Upper suspension link of a toy rover. It joins the chassis to a drive pod that must swing up and down and roll, but not shift sideways.

Datum: the chassis pivot axis, across the rover.

- Chassis: two forks centred 18.5 mm left and right of the middle, each with 5.4 mm between cheeks and a 2 mm steel pin.
- Pod: one fork in the middle, 5.4 mm between cheeks, with a 2 mm pin parallel to the axis and 31.7 mm from it.
- Swing 17° about the chassis axis. At the pod the pin rolls 12° and steers 5° each way.
- Motor leads with plugs of 7.3 x 5.7 mm rise through the link at the chassis axis, within 4.3 mm of the middle.
- Load: 12 N at the pod's pin, in any direction.
- Dry sand; in full view. 60,000 a year.

Two wide-set pivots and one central one make a V. Its 37 mm base holds the pod sideways, and its open middle passes the leads. I mould it in PA6, which is tough and runs dry on steel pins.

The chassis ends are 5 mm wide, 0.2 mm clear of each cheek, with 2.15 mm bores. The pod's end is a barrel-shaped eye, 4 mm wide, with its bore flared 20° both ways so that it rocks on the pin.

The arms are 5 mm high, about 3.6 mm wide, and arched 4 mm above the straight line between pivots. Four 2.2 mm cross holes give the perforated look. At a hole 2.8 x 3.6 = 10 mm² remains, and a 12 N side load puts about 12 N in each arm, 1.2 MPa. Bending adds more: the arch lies up to 4 mm off the line of that force, so 48 N·mm act on 3.6 x (5³ - 2.2³) / (6 x 5) = 13.7 mm³, 3.5 MPa, and the arms' kinks in plan add about as much again. That makes some 8 MPa, and moist PA6 yields at about 40 MPa.

The holes run parallel to the pivots, so side pins in the mould form them all.

The model, in CadQuery:

```python
"""V-link."""

import math
import cadquery as cq

WHEEL_R = 32.5
AXLE_X = 89  # middle axle to each end axle
FREE = 0.15
V_PIVOT = (37, 18.5, 54)
APEX = (-21.5, 0, 13)
PIN_D = 2
FORK_GAP = 5.4
EYE_R, EYE_W, EYE_FLARE = 3.2, 4, 20
LINK_H = 5.4
LINK_W = 3.4
LINK_HOLE = 2.2
V_ARCH = 4
BOTH = (-1, 1)


def slope(degrees):
    return math.tan(math.radians(degrees))


def on_pod(point):
    """A pivot of the rear pod in the rover's frame."""
    return cq.Vector(*point) + cq.Vector(AXLE_X, 0, WHEEL_R)


V_LINK_L = (on_pod(APEX) - cq.Vector(V_PIVOT[0], 0, V_PIVOT[2])).Length
V_ARCH_R = V_LINK_L ** 2 / 8 / V_ARCH + V_ARCH / 2


def mirrored(half):
    """A whole outline from its half at positive v."""
    return [*half, *[(u, -v) for u, v in reversed(half)]]


def v_arch(x):
    """Height of the V-link's middle line over its chord."""
    return math.sqrt(V_ARCH_R ** 2 - (x - V_LINK_L / 2) ** 2) - V_ARCH_R + V_ARCH


V_HOLES = [(x, v_arch(x)) for x in (7.5, 12, 16.5, 21)]

y, w, length = V_PIVOT[1], LINK_W / 2, V_LINK_L

# Arched slot, seen from the side
h = (LINK_H - 0.4) / 2
dx = h * length / 2 / V_ARCH_R
dz = h * (V_ARCH_R - V_ARCH) / V_ARCH_R
link = (
    cq.Workplane("XZ")
    .moveTo(-dx, dz)
    .threePointArc((length / 2, V_ARCH + h), (length + dx, dz))
    .threePointArc((length + dz, -dx), (length - dx, -dz))
    .threePointArc((length / 2, V_ARCH - h), (dx, -dz))
    .threePointArc((-dz, -dx), (-dx, dz))
    .close()
    .extrude(y + 5, both=True)
)

# V outline, seen from above
vee = (
    cq.Workplane("XY", origin=(0, 0, -10))
    .polyline([
        (length - 1, w), (length - 5, w), (5.6, y + w), (0, y + w), (0, y - w), (4.1, y - w), (length - 8.6, 0),
        (4.1, w - y), (0, w - y), (0, -y - w), (5.6, -y - w), (length - 5, -w), (length - 1, -w),
    ])
    .close()
    .extrude(20)
    .edges("|Z")
    .filter(lambda e: min(abs(e.Center().x - 5.6), abs(e.Center().x - (length - 5))) < 0.01)
    .fillet(3)
)
link = link.intersect(vee)

# Fork bosses
for side in BOTH:
    boss = (
        cq.Workplane("XZ", origin=(0, side * y, 0))
        .circle(EYE_R)
        .extrude(FORK_GAP / 2 - 0.2, both=True)
        .faces("|Y")
        .edges()
        .chamfer(0.5)
    )
    link = link.union(boss)

# Pin bore and link holes
link = link.cut(cq.Workplane("XZ").circle((PIN_D + FREE) / 2).extrude(y + 5, both=True))
link = link.cut(cq.Workplane("XZ").pushPoints(V_HOLES).circle(LINK_HOLE / 2).extrude(y + 5, both=True))

# A barrel-shaped eye, its bore flared both ways so that it rocks on its pin
throat = (PIN_D + 0.2) / 2
flare = throat + EYE_R * slope(EYE_FLARE)
ball = (
    cq.Workplane("XZ", origin=(length, 0, 0))
    .sphere(EYE_R)
    .intersect(cq.Workplane("XZ", origin=(length, 0, 0)).box(3 * EYE_R, 3 * EYE_R, EYE_W))
)
bore = (
    cq.Workplane("XY", origin=(length, 0, 0))
    .polyline([(0, -EYE_R), (flare, -EYE_R), (throat, 0), (flare, EYE_R), (0, EYE_R)])
    .close()
    .revolve(360, (0, 0, 0), (0, 1, 0))
)
link = link.union(ball).cut(bore)

result = link
```
